This is the middle body of a 55 mm square servo motor, cooled only by the air and its mounting. Datum: motor axis and front joint face; z runs rearward, y up.

- Length between joints: 69 mm.
- Front flange: 46 mm spigot, 4 mm long; M3 screws at (±13.6, ±23.3) reaching 6.5 mm in; 2.5 mm dowel at (24.3, 14), 3 mm in.
- Rear housing: 49.5 mm spigot, 4 mm long; M3 screws at (±21.5, 17.2) and (±17.2, -21.5), 5.4 mm in; dowel at (23, -23).
- Stator stack: 47.065 to 47.14 mm across, from z 11.5 to 62.25. It must stay tight when warm, against 1.58 N m.
- A 2.5 x 5 mm pin at x -3, z 60.5, flush with the underside, guides the stack's notch.
- M5 mounting screws with 8.5 mm heads, on a 63 mm circle at 45°, enter from behind the flange and need 35 mm of free length.
- 6,000 a year.

The section is the same from end to end apart from the corners, so I extrude it in 6063-T6, saw it, then bore and mill it. Aluminium also carries the winding's heat to the surface.

The bore steps from 46 mm in front to 47 mm for the stack, which leaves a 0.5 mm shoulder at z 11.5 for the stack to stop on. Even the smallest stack is larger than its seat, so the housing is heated to take it. The wall is 4 mm at the flats. At the rear the bore opens to 49.5 mm for the spigot.

The front corners are cut back for 39.5 mm. Their 6.3 mm inside radius clears the screw heads by about 0.9 mm and leaves 2.9 mm of wall to the stack. Behind the reliefs the corners stay solid and take the rear threads.

M3 threads are 7.5 mm deep, more than any screw reaches. Dowel holes are 2.48 mm, so the pins stay in this part. The left and right sides have two shallow grooves each.

The model, in FreeCAD:

```python
"""Stator housing."""

import FreeCAD as App
import Part
from FreeCAD import Vector
from math import radians, tan

SIDE, CORNER_R = 55, 4
HALF = SIDE / 2
FLANGE_T = 9
HOUSING_L = 69
HOUSING_AT = FLANGE_T
LEAD_IN = 0.5
PITCH = {2.5: 0.45, 3: 0.5}  # ISO metric coarse
TAP_DRILL = {2.5: 2.05, 3: 2.5}
DRILL_POINT, MOUTH = 140, 0.2  # carbide drills; chamfer on tapped mouths
SPIGOT_L = 4
FRONT_FIT_D, REAR_FIT_D = 46, 49.5
DOWEL_D = 2.5
DOWEL_DEPTH = 3.6
DOWEL_TIGHT_D = 2.48
FRONT_DOWEL, REAR_DOWEL = (24.3, 14), (23, -23)
FLANGE_SCREWS = [(x, y) for x in (-13.6, 13.6) for y in (-23.3, 23.3)]
RELIEF_L, RELIEF_EDGE, RELIEF_R = 39.5, 16.8, 6.3
GROOVE, GROOVE_EDGE_R = [(0, 6), (2, 9.2), (2, 10), (0, 11.7)], 0.5  # depth, height above the axis
EXTRUDED_BORE = 45
HOUSING_SCREWS = [(-21.5, 17.2), (21.5, 17.2), (-17.2, -21.5), (17.2, -21.5)]
HOUSING_THREAD = 7.5
STACK_AT = 20.5
STATOR_D = 47
STATOR_KEY_L, STATOR_KEY_X, STATOR_KEY_AT = 5, -3, 69.5


def slope(angle):
    return tan(radians(angle))


def polygon_face(points):
    return Part.Face(Part.makePolygon(points + points[:1]))


def revolved(outline):
    """The body of revolution of an (r, z) outline."""
    section = polygon_face([Vector(r, 0, z) for r, z in outline])
    return section.revolve(Vector(0, 0, 0), Vector(0, 0, 1), 360)


def upright_edges(shape):
    return [e for e in shape.Edges if e.BoundBox.ZLength > 1]


def rounded_bar(side, r, length, x=0, y=0):
    """A square bar along Z with rounded corners, centred on (x, y)."""
    bar = Part.makeBox(side, side, length, Vector(x - side / 2, y - side / 2, 0))
    return bar.makeFillet(r, upright_edges(bar))


def spots(points, z, way):
    turn = App.Rotation(Vector(0, 0, 1), Vector(0, 0, way))
    return [App.Placement(Vector(x, y, z), turn) for x, y in points]


def drill_depth(size, thread):
    """Full-diameter depth of the drilled hole under a blind thread."""
    return round(thread + 2 * PITCH[size], 1)


def blind_holes(places, d, depth, mouth_d, thread_d=None, thread=0):
    """Drilled holes with a chamfered mouth and the drill's point; the thread is plain, at its major diameter."""
    r, top = d / 2, (thread_d or d) / 2
    wall = [(top, -thread), (r, -thread)] if thread else []
    outline = [(0, 0), (mouth_d / 2, 0), (top, top - mouth_d / 2), *wall, (r, -depth), (0, -depth - r / slope(DRILL_POINT / 2))]
    hole = revolved(outline)
    return [hole.transformed(place.toMatrix()) for place in places]


def tapped_holes(places, size, thread):
    return blind_holes(places, TAP_DRILL[size], drill_depth(size, thread), size + 2 * MOUTH, size, thread)


def tight_dowel_hole(point, z, way):
    return blind_holes(spots([point], z, way), DOWEL_D - 0.2, DOWEL_DEPTH + 1, DOWEL_D + 2 * MOUTH, DOWEL_TIGHT_D, DOWEL_DEPTH)


def housing_extrusion():
    """The extrusion: a square tube with two grooves in its left side and two in its right."""
    bar = rounded_bar(SIDE, CORNER_R, HOUSING_L)
    for i in (-1, 1):
        for j in (-1, 1):
            groove = polygon_face([Vector(i * (HALF - depth), j * y, 0) for depth, y in GROOVE])
            bar = bar.cut(groove.extrude(Vector(0, 0, HOUSING_L)))
    groove_edges = [e for e in upright_edges(bar) if abs(e.CenterOfMass.y) < RELIEF_EDGE]
    bar = bar.makeFillet(GROOVE_EDGE_R, groove_edges)
    return bar.cut(Part.makeCylinder(EXTRUDED_BORE / 2, HOUSING_L))


def housing_bore():
    """(r, z) of the bore from the rear face: spigot seat, stator seat, stator shoulder, front seat."""
    rear, stator, front = REAR_FIT_D / 2, STATOR_D / 2, FRONT_FIT_D / 2
    step, shoulder = HOUSING_L - SPIGOT_L - LEAD_IN, STACK_AT - HOUSING_AT
    return [(rear + LEAD_IN, HOUSING_L), (rear, HOUSING_L - 2 * LEAD_IN), (rear, step), (stator + LEAD_IN, step), (stator, step - 2 * LEAD_IN),
            (stator, shoulder), (front, shoulder), (front, 2 * LEAD_IN), (front + LEAD_IN, 0)]


housing = housing_extrusion()
housing = housing.cut(revolved([(0, HOUSING_L), *housing_bore(), (0, 0)]))

# corner reliefs, for the mounting screws and their key
relief_at = RELIEF_EDGE + HALF / 2
for x in (-relief_at, relief_at):
    for y in (-relief_at, relief_at):
        housing = housing.cut(rounded_bar(HALF, RELIEF_R, RELIEF_L, x, y))

holes = tapped_holes(spots(FLANGE_SCREWS, 0, -1), 3, HOUSING_THREAD)
holes += tapped_holes(spots(HOUSING_SCREWS, HOUSING_L, 1), 3, HOUSING_THREAD)
holes += tight_dowel_hole(FRONT_DOWEL, 0, -1)
holes += tight_dowel_hole(REAR_DOWEL, HOUSING_L, 1)
underside = App.Placement(Vector(STATOR_KEY_X, -HALF, STATOR_KEY_AT - HOUSING_AT), App.Rotation(Vector(0, 0, 1), Vector(0, -1, 0)))
holes += blind_holes([underside], DOWEL_TIGHT_D, STATOR_KEY_L, DOWEL_D + 2 * MOUTH)
for hole in holes:
    housing = housing.cut(hole)

result = housing
Part.show(result)
```
